We need a landing leg for a 1.6 kg quadcopter, four per aircraft and 80,000 a year. Take the aircraft's vertical centre line and the ground as datums.

The leg bolts up against a flat plate, 1.6 mm thick, whose underside is 130 mm above the ground. Two M2.5 screws go in from below, 56 mm out from the centre line and 12 mm to either side of the leg's own plane. The plate ends 64 mm out.

The foot should stand 135 to 160 mm out. Below a height of 80 mm, keep everything within 100 mm of the centre line free for the camera. The battery hangs higher, from 102 to 128 mm above the ground: it is 35 mm wide and lies fore and aft under the middle of the plate, at 45° to the legs.

In a bad landing one foot takes 30 N straight up. The leg should give rather than shatter, in dry outdoor use. It is a spare part, so keep it cheap and light.

A leg that gives in a bad landing points to unfilled PA6, and 80,000 a year pays for an injection mould. The mould parts in the plane of the bow, and one slide forms the seat and screw holes.

The leg bows outward from the flange to a foot 141 to 151 mm out, clear of battery and camera. Its section is an I: 3 mm rims round a 3.6 mm web, with six ribs. At the root, 30 N × 79 mm bends it at only about 5 MPa.

Sideways buckling matters more, so the leg thickens from 8 mm at the foot to 12 mm at the root. The thinnest section taken over the whole length would buckle at about 55 N with E = 2 GPa. Moist PA6 is softer, so this needs a test.

The flange is 4 mm thick, and a 4 mm gusset carries the heel inward past the screws. This is the most stressed spot: the leg pries on the plate's edge, only 8 mm outside the screws, so 30 N pulls them with 30 × 82 / 8 = 308 N, about 155 N each. Over the 10 mm from screw to gusset, with some 20 mm of flange at work, that bends the flange at about 29 MPa. Moist PA6 yields at roughly 40 MPa, so the test must load the leg on its two screws and watch the flange too. A small core in the seat thins the thick corner where heel and flange meet. Two windows lighten the web, and the foot has a 3 mm eye.

CAD program (FreeCAD, mm):

```python
"""Leg."""

import math
import FreeCAD as App
import Part
from FreeCAD import Vector

DRAFT = 1
LEG_H = 130
POST_R, POST_S = 56, 12
POST_HOLES = [(POST_R, s * POST_S) for s in (1, -1)]
FRAME_HOLE_D = 2.7
LEG_FOOT_T, LEG_T, LEG_WEB, LEG_RIM = 8, 12, 3.6, 3  # it thickens from the foot to the root
FLANGE_T = 4
FLANGE_X, FLANGE_HALF = (43, 72), 17
LEG_OUTER = [(151, 0), (146.5, 38), (130, 80), (71, 129)]
LEG_INNER = [(141, 0), (136, 38), (116, 80), (63, 112)]
LEG_HEEL_X = 60
LEG_GUSSET, GUSSET_T = [(46.5, 128), (46.5, 124), (64.5, 112.2), (64.5, 128)], 4  # carries the heel past the screws
LEG_CORE_X, LEG_CORE = 60.5, (6, 2.4, 3)  # cored from the seat where the heel meets the flange
LEG_WINDOWS = [(73, 119.5, 11, 6.5, -18), (95, 108.5, 13, 5.5, -36)]  # x, z, length, width, slant
LEG_RIB, LEG_RIBS = 2.4, [(84, 115, 62), (106, 99, 0), (117, 87, 85), (129, 69, -15), (137, 50, 62), (143, 30, -35)]  # across the sunk web: x, z, slant
LEG_EYE, LEG_EYE_D = (145.8, 5), 3

X, Y, Z = Vector(1, 0, 0), Vector(0, 1, 0), Vector(0, 0, 1)


def lean(height, angle=DRAFT):
    return height * math.tan(math.radians(angle))


def polygon(points):
    return Part.Face(Part.makePolygon(points + points[:1]))


def tangent_arc(shin, start, end):
    """An arc that carries on from the shin at start."""
    inward = (shin.Curve.Center - start).normalize()
    chord = end - start
    radius = chord.Length ** 2 / (2 * chord.dot(inward))
    centre = start + inward * radius
    middle = centre + ((start + end) * 0.5 - centre).normalize() * radius
    return Part.Arc(start, middle, end).toShape()


def rounded_prism(spine, radius, height, angle):
    """The spine face grown by radius, its walls leaning outwards by angle."""
    low = spine.makeOffset2D(radius).Wires[0]
    high = spine.makeOffset2D(radius + lean(height, angle)).Wires[0]
    return Part.makeLoft([low, high.translated(Z * height)], True, True)


def slot(length, width, z):
    r = width / 2
    c = length / 2 - r
    return Part.Wire([
        Part.LineSegment(Vector(-c, -r, z), Vector(c, -r, z)).toShape(),
        Part.Arc(Vector(c, -r, z), Vector(c + r, 0, z), Vector(c, r, z)).toShape(),
        Part.LineSegment(Vector(c, r, z), Vector(-c, r, z)).toShape(),
        Part.Arc(Vector(-c, r, z), Vector(-c - r, 0, z), Vector(-c, -r, z)).toShape(),
    ])


def slot_prism(length, width, height, angle):
    """A slot from z = 0 to height (which may be negative), growing by angle."""
    grow = 2 * lean(abs(height), angle)
    return Part.makeLoft([slot(length, width, 0), slot(length + grow, width + grow, height)], True, True)


def leg_flange():
    x0, x1 = FLANGE_X
    plan = polygon([Vector(x, y, LEG_H) for x, y in [
        (x0, 0), (x0 + 0.5, -8), (POST_R - 5, -FLANGE_HALF), (POST_R + 5, -FLANGE_HALF), (x1 - 0.3, -LEG_T / 2 - 1.5), (x1, 0),
        (x1 - 0.3, LEG_T / 2 + 1.5), (POST_R + 5, FLANGE_HALF), (POST_R - 5, FLANGE_HALF), (x0 + 0.5, 8)]])
    flange = plan.extrude(Z * -(FLANGE_T + 1))
    corners = [e for e in flange.Edges if e.BoundBox.ZLength > 1 and abs(e.CenterOfMass.y) > 1]
    flange = flange.makeFillet(4, corners)
    # the underside carries the draft
    under, slope = LEG_H - FLANGE_T, 0.6
    section = polygon([Vector(0, y, z) for y, z in [
        (-20, LEG_H), (-20, under + lean(20 - POST_S, slope)), (0, under - lean(POST_S, slope)),
        (20, under + lean(20 - POST_S, slope)), (20, LEG_H)]])
    return flange.common(section.extrude(X * 100))


def leg_core():
    core = slot_prism(LEG_CORE[0], LEG_CORE[1], -LEG_CORE[2], -2)
    bottom = [e for e in core.Edges if e.CenterOfMass.z < -LEG_CORE[2] + 0.01]
    return core.makeFillet(0.6, bottom).translated(Vector(LEG_CORE_X, 0, LEG_H))


def leg_bow():
    """The side view of the leg, with sharp corners."""
    outer = [Vector(x, z, 0) for x, z in LEG_OUTER]
    inner = [Vector(x, z, 0) for x, z in LEG_INNER]
    heel = Vector(LEG_HEEL_X, LEG_OUTER[3][1], 0)
    outer_shin = Part.Arc(*outer[:3]).toShape()
    inner_shin = Part.Arc(*inner[:3]).toShape()
    return Part.Face(Part.Wire([
        outer_shin,
        tangent_arc(outer_shin, outer[2], outer[3]),
        Part.LineSegment(outer[3], heel).toShape(),
        Part.LineSegment(heel, inner[3]).toShape(),
        tangent_arc(inner_shin, inner[2], inner[3]),
        inner_shin,
        Part.LineSegment(inner[0], outer[0]).toShape(),
    ]))


def leg_pockets(bow):
    bars = []
    for x, z, slant in LEG_RIBS:
        rib = Part.makeBox(24, LEG_RIB, 2, Vector(-12, -LEG_RIB / 2, -1))
        bars.append(rib.rotated(Vector(), Z, slant).translated(Vector(x, z, 0)))
    # the foot is solid
    bars.append(Part.makeBox(20, 4 * LEG_EYE[1], 2, Vector(LEG_EYE[0] - 10, -2 * LEG_EYE[1], -1)))
    bars.append(Part.makeBox(400, 10, 2, Vector(-200, LEG_H - FLANGE_T - 0.5, -1)))
    sunk = bow.makeOffset2D(-LEG_RIM, 2).cut(bars)
    return [rounded_prism(face.makeOffset2D(-1, 2), 1, LEG_T / 2, DRAFT).translated(Z * (LEG_WEB / 2))
            for face in sunk.Faces]


def half_leg():
    """One half of the leg, lying on its middle plane: x, height, thickness."""
    bow = leg_bow()
    half = rounded_prism(bow.makeOffset2D(-2.5, 2), 2.5, LEG_T / 2 + 0.5, -DRAFT)
    # the side slopes from the foot's thickness to the root's
    outside = polygon([
        Vector(0, -LEG_H, LEG_FOOT_T - LEG_T / 2), Vector(0, 2 * LEG_H, LEG_T - LEG_FOOT_T / 2),
        Vector(0, 2 * LEG_H, 20), Vector(0, -LEG_H, 20)])
    half = half.cut(outside.extrude(X * 200))

    gusset = polygon([Vector(x, z, 0) for x, z in LEG_GUSSET])
    gusset_top = gusset.makeOffset2D(-lean(GUSSET_T / 2, 2), 2).Wires[0].translated(Z * (GUSSET_T / 2))
    half = half.fuse(Part.makeLoft([gusset.OuterWire, gusset_top], True, True))

    half = half.cut(leg_pockets(bow))
    half = half.cut(Part.makeCone(LEG_EYE_D / 2, LEG_EYE_D / 2 + lean(LEG_T / 2), LEG_T / 2, Vector(*LEG_EYE, 0)))
    for x, z, length, width, slant in LEG_WINDOWS:
        window = slot_prism(length, width, LEG_T / 2, DRAFT)
        half = half.cut(window.rotated(Vector(), Z, slant).translated(Vector(x, z, 0)))
    return half


def make_leg():
    half = half_leg()
    leg = half.fuse(half.mirror(Vector(), Z)).removeSplitter()
    leg = leg.rotated(Vector(), X, 90)
    leg = leg.fuse(leg_flange()).removeSplitter()
    for x, y in POST_HOLES:
        leg = leg.cut(Part.makeCylinder(FRAME_HOLE_D / 2, FLANGE_T + 1, Vector(x, y, LEG_H - FLANGE_T - 1)))
    return leg.cut(leg_core()).removeSplitter()


result = make_leg()
Part.show(result)
```
